Seals the lid of a vehicle's hydraulic oil tank.

- Below it: a flat steel frame, 412 x 580 outside and 30 wide, with 10 mm radii in the inner corners.
- Above it: a flat 6 mm steel lid of the same outline.
- Ten M6 bolts pass through, on the frame's middle line: at x ±191 with y ±91.7 and ±275, and at x 0 with y ±275, all from the tank's centre.
- Mineral hydraulic oil splashes against it; there is no pressure, as the tank breathes.
- Frame and lid are painted and not machined, so they aren't perfectly flat.
- It should survive the lid being lifted for cleaning.
- Five a year.

Splashing mineral oil points to NBR, which it hardly swells. The faces are plain painted plate, and the bolts stand up to 191 apart, so the gasket must be thick enough to follow a slight bow between them. I choose 3 mm, squeezed by a fifth to 2.4. A thin paper gasket would need machined faces.

It covers the frame's full 30 width. The bolts pass through its middle, which leaves a band of rubber about 12 wide on the oil side of each hole. The holes are 6.6, so the bolts, which come down through the lid into the frame's threads, pass without dragging on the rubber.

I cut it in one piece from sheet on the laser. That wastes the middle, but strips would need a joint at each corner, and joints are where such a gasket leaks first. For five a year, a moulded seal with its own tool makes no sense.

CAD program (CadQuery, mm):

```python
"""Tank gasket."""

import cadquery as cq

TANK = (412, 580, 383)
RIM_W = 30
GASKET_T = 3
CLEAR = {3: 3.4, 4: 4.5, 5: 5.5, 6: 6.6, 8: 9, 10: 11, 12: 13.5}

TANK_SCREWS = [(i * (TANK[0] - RIM_W) / 2, j * (TANK[1] - RIM_W) / 6) for i in (-1, 0, 1) for j in (-3, -1, 1, 3) if i or abs(j) == 3]


def tank_frame(thickness):
    opening = (
        cq.Workplane("XY")
        .rect(TANK[0] - 2 * RIM_W, TANK[1] - 2 * RIM_W)
        .extrude(thickness)
        .edges("|Z")
        .fillet(10)
    )
    return cq.Workplane("XY").rect(TANK[0], TANK[1]).extrude(thickness).cut(opening)


def make_tank_gasket():
    return (
        tank_frame(GASKET_T)
        .faces(">Z")
        .workplane(origin=(0, 0, GASKET_T))
        .pushPoints(TANK_SCREWS)
        .hole(CLEAR[6])
    )


result = make_tank_gasket()
```
